When a robot sets down its cutter under water, the tool hangs blades-down in a stand. It needs a level face to hang on.

The face belongs on the end of the tool's aluminium collar. That end is flat, 190 mm outside and 156 mm inside, with four M8 threads 16 mm deep on a 173 mm circle, at 45° to the tool's main axes. The tool's neck passes through the middle and must stay clear. The stand's seat has room for ordinary hexagon heads. Nothing may stand out past the collar, or it would catch as the tool is lowered.

The tool weighs about 22 kg. Pool water, 0 to 50 °C. Two a year.

The load is small: 22 kg is 216 N, spread over a ring of 8,600 mm², or 0.025 MPa. A plain flat ring does the job, cut by laser from 6 mm plate and drilled in a jig. It is 6061-T6, anodised, so it adds little weight to the tool and makes no galvanic pair with the aluminium collar.

The bore is 156 mm, like the collar's, so the way past the neck stays as wide as it was. The outside is 188 mm, 1 mm inside the collar's edge all round, so the ring never forms a lip that could catch.

Four 9 mm holes match the collar's M8 threads. They leave 4 mm of metal toward the bore and 3 mm toward the rim. An M8×20 bolt goes 14 mm into the collar.

CAD program (FreeCAD, mm):

```python
"""Tool rest ring. The tool hangs on it in its stand.

Z counts from the robot's wrist yaw axis and points toward the blades, so down in the stand.
The collar's flat end lies at Z = 312, and the face that the tool hangs on at Z = 318."""

import math
import FreeCAD as App
import Part
from FreeCAD import Vector

COLLAR_TO = 318
COLLAR_R = 95
REST_BORE = 156
REST_T = 6
REST_PCD = 173
CLEAR = {3: 3.4, 4: 4.5, 5: 5.5, 6: 6.6, 8: 9, 10: 11, 12: 13.5, 16: 17.5, 20: 22}


def polar(r, angle, about=(0, 0)):
    return about[0] + r * math.cos(math.radians(angle)), about[1] + r * math.sin(math.radians(angle))


def bolt_circle(d, count, first=0):
    return [polar(d / 2, first + 360 * k / count) for k in range(count)]


REST_FROM = COLLAR_TO - REST_T
REST_BOLTS = bolt_circle(REST_PCD, 4, 45)

rest = Part.makeCylinder(COLLAR_R - 1, REST_T, Vector(0, 0, REST_FROM))
rest = rest.cut(Part.makeCylinder(REST_BORE / 2, REST_T + 2, Vector(0, 0, REST_FROM - 1)))
for x, y in REST_BOLTS:
    rest = rest.cut(Part.makeCylinder(CLEAR[8] / 2, REST_T + 2, Vector(x, y, REST_FROM - 1)))

result = rest
Part.show(result)
```
